The removable rear deck of a drone's pod is a thin formed shell. Give it a stiff base that also holds its fastenings. x runs aft from the nose, z up from the ground.

- The base rests on a fixed rail at z 274. At z 277 the room inside the shell is 119 mm wide at x 735, 88 at x 858 and 46 at x 985.
- A hooked tongue, 30 wide, is glued under the base from x 764.5 to 778.
- An M5 screw at x 872 passes in a steel sleeve 7.5 across, which bears on the nut at z 274. A well 16 across stands round it, on the base.
- A satellite receiver 44 across, centred at x 826, stands from z 274 to 287. Its lead, 2.2 thick, comes up through the rail at x 790 and runs aft into it at z 280.
- The deck slides 8 aft before it lifts.

A hand may press on it with 50 N. 200 a year.

This is a flat stiffener, so 3 mm birch plywood cut by laser does the job: light, easy to glue and free of tooling. It fills z 274 to 277 and runs from x 735 to 985. The edge follows the shell's inside at the upper face, where the shell is narrower, so the square-cut edge fits.

The opening for the receiver runs from x 781 to 858 and is 64 wide, with 12 corner radii. It begins 3 behind the tongue's glue face. The receiver's front edge is at x 804, so 15 remains when the deck has slid 8 aft. The opening's front edge is then at x 789 and just reaches the receiver's lead, which is soft and gives way; the opening mustn't begin any further aft. Beside the opening's rear end about 12 of wood is left on each side.

The screw hole is 7.8, which clears the sleeve. The sleeve takes the screw's preload, so the plywood isn't crushed. Ten millimetres of wood separate the hole from the opening, enough to seat the well.

The part in build123d (millimetres):

```python
"""Deck frame. Its underside is z = 0 here, which is z 274 in the pod; x is the pod's."""

import math
from bisect import bisect
from build123d import *

LEFT, RIGHT = SIDES = (-1, 1)
WALL = 1.05
LINER = WALL + 0.2  # from the outside of a shell to the frames bonded in it
FIT = 0.3  # play of a tab, tube or wire in a hole that is cut or sintered
PLY = 3  # thickness of the plywood
POD_ROWS = (
    (0, 2, 204, 208, 206, 0.55, 0.55),
    (3, 8, 200, 213, 206, 0.55, 0.56),
    (10, 17, 195, 221, 206, 0.55, 0.58),
    (28, 30, 187, 238, 207, 0.56, 0.62),
    (48, 40, 182, 252, 208, 0.57, 0.66),
    (84, 52, 174, 272, 209, 0.58, 0.72),
    (148, 64, 165, 297, 212, 0.6, 0.8),
    (228, 72, 159, 317, 224, 0.62, 0.85),
    (308, 75, 156, 331, 242, 0.64, 0.88),
    (388, 75, 155, 335, 256, 0.66, 0.9),
    (468, 75, 158, 333, 261, 0.66, 0.9),
    (548, 74, 163, 327, 262, 0.66, 0.9),
    (648, 70, 170, 319, 261, 0.66, 0.88),
    (748, 63, 177, 309, 259, 0.64, 0.86),
    (848, 53, 186, 299, 255, 0.62, 0.8),
    (948, 42, 200, 289, 251, 0.6, 0.7),
    (1048, 31, 216, 279, 247, 0.56, 0.56),
)
POD = (POD_ROWS, 4, 2)  # rows, the sides' lean from the crease, the keel's vee
DECK_Z = 274  # hatch, wing saddle and rear deck lift off above this level
DECK_SCREW_X = 872
LIMITER_D = 7.5
DECK_FRAME_X = (735, 985)


def between(rows, x):
    """The row at x, on curves that pass through the given rows and never overshoot them."""
    k = min(max(bisect([row[0] for row in rows], x) - 1, 0), len(rows) - 2)
    step = rows[k + 1][0] - rows[k][0]
    t = (x - rows[k][0]) / step

    def slope(i, column):
        p, q = ((rows[j + 1][column] - rows[j][column]) / (rows[j + 1][0] - rows[j][0]) for j in (max(i - 1, 0), min(i, len(rows) - 2)))
        return 2 * p * q / (p + q) if p * q > 0 else 0

    return [(1 + 2 * t) * (1 - t) ** 2 * a + t * (1 - t) ** 2 * step * slope(k, c) + t * t * (3 - 2 * t) * b + t * t * (t - 1) * step * slope(k + 1, c) for c, (a, b) in enumerate(zip(rows[k], rows[k + 1]))]


def quarter(body, x, way, inset=0):
    """Control points (y, z) of a body's section at x, from its widest line up (way 1) or down, inset from the outside."""
    rows, lean, keel = body
    row, ahead = between(rows, x), between(rows, x + 0.01)
    half, bottom, top = (row[c] + sign * inset * math.hypot(1, (ahead[c] - row[c]) / 0.01) for c, sign in ((1, -1), (2, 1), (3, -1)))
    mid, end, full, vee = (row[4], top, row[5], 0) if way > 0 else (row[4], bottom, row[6], keel)
    rise = full * (end - mid)
    return [(half, mid), (half - abs(rise) * math.tan(math.radians(lean)), mid + rise), (full * half, end + full * half * math.tan(math.radians(vee))), (0, end)]


def on_quarter(body, x, way, inset, axis, value):
    """The point (y, z) of a section's upper (way 1) or lower quarter at which y (axis 0) or z has a value."""
    points, low, high = quarter(body, x, way, inset), 0, 1
    for _ in range(30):
        t = (low + high) / 2
        point = [sum(math.comb(3, i) * t**i * (1 - t) ** (3 - i) * p[c] for i, p in enumerate(points)) for c in (0, 1)]
        low, high = (t, high) if (point[axis] - value) * (points[0][axis] - value) > 0 else (low, t)
    return point


def half_width(body, x, z, inset=0):
    """How far a body reaches to the side at a height."""
    return on_quarter(body, x, 1 if z >= between(body[0], x)[4] else -1, inset, 1, z)[0]


def middle(pair):
    return (pair[0] + pair[1]) / 2


def length(pair):
    return pair[1] - pair[0]


def deck_outline(x0, x1, z):
    """The pod's inside at a height, seen from above."""
    xs = [x0 + (x1 - x0) * (k / 24) ** 1.5 for k in range(25)]
    right, left = (Edge.make_spline([Vector(x, side * half_width(POD, x, z, LINER)) for x in xs]) for side in (RIGHT, LEFT))
    return Face(Wire([left, Edge.make_line(left @ 1, right @ 1), right, Edge.make_line(right @ 0, left @ 0)]))


xs = DECK_FRAME_X
screw_x = DECK_SCREW_X
opening = (781, 858, 32)

with BuildPart() as frame:
    with BuildSketch():
        add(deck_outline(*xs, DECK_Z + PLY))
        with Locations((screw_x, 0)):
            Circle((LIMITER_D + FIT) / 2, mode=Mode.SUBTRACT)
        with Locations((middle(opening), 0)):
            RectangleRounded(length(opening), 2 * opening[2], 12, mode=Mode.SUBTRACT)
    extrude(amount=PLY)

result = frame.part
```
